A toy robot has a see-through ball in its chest that a child flicks round, with a picture turning inside. This is one half of it, 60,000 a year. Measure from the ball's centre, with x along its axis; the seam contains that axis.

The ball runs in a round opening of 17.3 mm radius and in two bearings of 5.5 mm bore that end at x ±20.3. The picture holder turns on the same axis. Its 2.6 mm spindle ends at x ±17.7, its 3.8 mm collars end at ±14.5, and its corners sweep a radius of 14.5 mm. The other half has a tongue 1.0 mm deep, between radii of 14.8 and 15.85 mm, interrupted at the axis. Along its tip runs a ridge 0.4 mm high, which melts in welding.

A child may load the ball with 90 N, or 45 N a bearing. Once closed it must never open, and the picture has to stay clearly visible.

The half has to be clear and survive hard knocks, so it is moulded in polycarbonate. The radius is 17 mm, which leaves 0.3 mm in the opening.

The wall is 1.4 mm and thickens to 2.2 mm at the seam. That gives room for a step 1.1 mm deep, which takes the other half's tongue, and the two are welded ultrasonically so that nothing can be unscrewed. The inside narrows to a radius of 14.8 mm there, still 0.3 mm clear of the picture holder's corners.

Half of each 5.2 mm trunnion is moulded on, out to 20 mm. It is hollow, with a 2.9 mm bearing for the spindle, so one axis carries both motions. The closed tube has 14.6 mm² of section, and 45 N shears it with about 3 MPa. The spindle's sockets end at 18.45 mm, clear of its tips. Everything opens toward the seam, so no slides are needed.

The part in CadQuery (millimetres):

```python
"""Ball bottom."""

from math import cos, radians, tan
import cadquery as cq

DRAFT = 1.5  # degrees, on the ball's inside near the seam
CROWN = tan(radians(2))  # the ends of drums that lie in a parting plane are shallow cones, for draft
LIP_PLAY = 0.1
PLAY = 0.15  # on the radius of a turning joint
LEAD_IN = 0.4  # the chamfer on the trunnions' ends
BALL_R = 17
BALL_T, BALL_RIM_T = 1.4, 2.2  # the wall thickens to the weld's step
TRUNNION_R, TRUNNION_X, SPINDLE_R, SPINDLE_X = 2.6, 20, 1.3, 18.3

step_r, rim_r = BALL_R - BALL_RIM_T / 2, BALL_R - BALL_RIM_T

hollow = (
    cq.Workplane("XY")
    .circle(rim_r)
    .extrude(BALL_R, taper=DRAFT)
    .intersect(cq.Workplane("XY").sphere(BALL_R - BALL_T))
    .rotate((0, 0, 0), (0, 0, 1), 90)
)

# a round body about X with crowned, chamfered ends
end_r = TRUNNION_R - LEAD_IN * cos(radians(2))
end_x = TRUNNION_X + (TRUNNION_R - end_r) * CROWN
tip_x = TRUNNION_X + TRUNNION_R * CROWN
trunnions = (
    cq.Workplane("XY")
    .polyline([
        (-tip_x, 0),
        (-end_x, end_r),
        (-TRUNNION_X + LEAD_IN, TRUNNION_R),
        (TRUNNION_X - LEAD_IN, TRUNNION_R),
        (end_x, end_r),
        (tip_x, 0),
    ])
    .close()
    .revolve(360, (0, 0, 0), (1, 0, 0))
)

# the weld's step, interrupted at the trunnions
step = (
    cq.Workplane("XY")
    .circle(step_r + LIP_PLAY / 2)
    .circle(rim_r - 1)
    .extrude(1.1)
    .cut(cq.Workplane("XY").box(3 * BALL_R, 2 * TRUNNION_R, BALL_R))
)

# the spindles' room
seat = cq.Workplane("YZ").circle(SPINDLE_R + PLAY).extrude(SPINDLE_X + PLAY, both=True)

result = (
    cq.Workplane("XY")
    .sphere(BALL_R)
    .rotate((0, 0, 0), (0, 0, 1), 90)
    .union(trunnions)
    .cut(hollow)
    .intersect(cq.Workplane("XY").box(3 * BALL_R, 3 * BALL_R, 2 * BALL_R, centered=(True, True, False)))
    .cut(step)
    .cut(seat)
)
```
